A 200 g battery slides along a drone's deck and must be held by a catch that a thumb releases and that engages by itself. Heights are from the deck's top, distances rearward from the catch's centre.

An upright guide, 8.5 mm wide and 5.9 long at its foot, runs from -12.4 to 0 and narrows upward by 0.5° a side. The battery's underside lies at 0 and has a pocket above the guide, 8.6 x 6.1 and 1.5 deep. A slot 8.4 wide leads rearward from the guide through the tail wall, whose outer face is at 5.9; its roof is at -6 and its sill at -11.45, and these limit the travel. A spring 3 mm across stands on a seat at -15.2 and is 15 long when fitted; it pushes up with 2 N. Allow for a 10 g jolt along the deck. Make 50,000 a year for outdoor use, without grease.

A dry sliding part suits acetal, which runs smoothly on other plastics. Bolt, neck and thumb pad are one moulding.

The bolt is 8 x 5.4 mm at its widest, at least a fifth of a millimetre clear of its guide all round. It rises 1.3 mm into the pocket. A 10 g jolt on 200 g is 20 N, over 8 × 1.3 = 10 mm² of contact: 2 MPa. When the battery is set down behind its place, its flat underside pushes the bolt down, and the bolt springs up once the pocket arrives.

The spring stands inside the bolt, in a 3.4 mm hole 11 mm deep, which leaves room for its 15 mm length. The neck is 2.95 mm thick. Between roof and sill that leaves 2.5 mm of travel, against the 1.3 needed to release.

The pad behind the tail is 12 mm wide and 4.2 deep, with three low ribs on top for grip. The mould parts in the pad, and the bolt tapers 0.5° both ways from there.

CAD program (CadQuery, mm):

```python
"""Battery latch. A hollow bolt that rises into the battery's underside, with a ribbed thumb pad behind the tail.
The deck's top is at z = 40, the catch's centre at x = 0, y = 97.6; +y points rearward."""

import cadquery as cq

DECK_Z = 40
PACK_Z = DECK_Z
LATCH_Y = 97.6
LATCH = (8, 5.4)
LATCH_Z = 31
LATCH_FOOT = 28.8
LATCH_PAD, LATCH_RIB_YS = (12, 103.8, 108), (105, 106.2, 107.4)  # width, from y, to y
LATCH_SPRING, LATCH_SEAT = (0.3, 3, 15, 22, 14), 24.8  # the spring stands inside the bolt


def level(z, y=0):
    """A horizontal workplane at height z, centred at y."""
    return cq.Workplane("XY", origin=(0, y, z))


(w, d), (pad_width, y0, y1), top = LATCH, LATCH_PAD, LATCH_Z + 2.95

latch = level(LATCH_Z + 1.5, LATCH_Y).rect(w, d).extrude(PACK_Z + 1.3 - (LATCH_Z + 1.5), taper=0.5)
foot = level(LATCH_Z + 1.5, LATCH_Y).rect(w, d).extrude(LATCH_FOOT - (LATCH_Z + 1.5), taper=0.5)
tail = level(LATCH_Z, LATCH_Y).box(w - 0.2, y0 + 1 - LATCH_Y, top - LATCH_Z, centered=(True, False, False))
thumb_pad = (
    level(LATCH_Z, y0)
    .box(pad_width, y1 - y0, top - LATCH_Z, centered=(True, False, False))
    .edges("|Z")
    .fillet(0.8)
)
ribs = (
    level(top)
    .pushPoints([(0, y) for y in LATCH_RIB_YS])
    .rect(pad_width - 2, 1)
    .extrude(0.4, taper=35)
)
bore = (
    level(LATCH_FOOT, LATCH_Y)
    .circle((LATCH_SPRING[1] + 0.4) / 2)
    .extrude(LATCH_SEAT + LATCH_SPRING[2] - LATCH_FOOT, taper=0.5)
)

result = latch.union(foot).union(tail).union(thumb_pad).union(ribs).cut(bore)
```
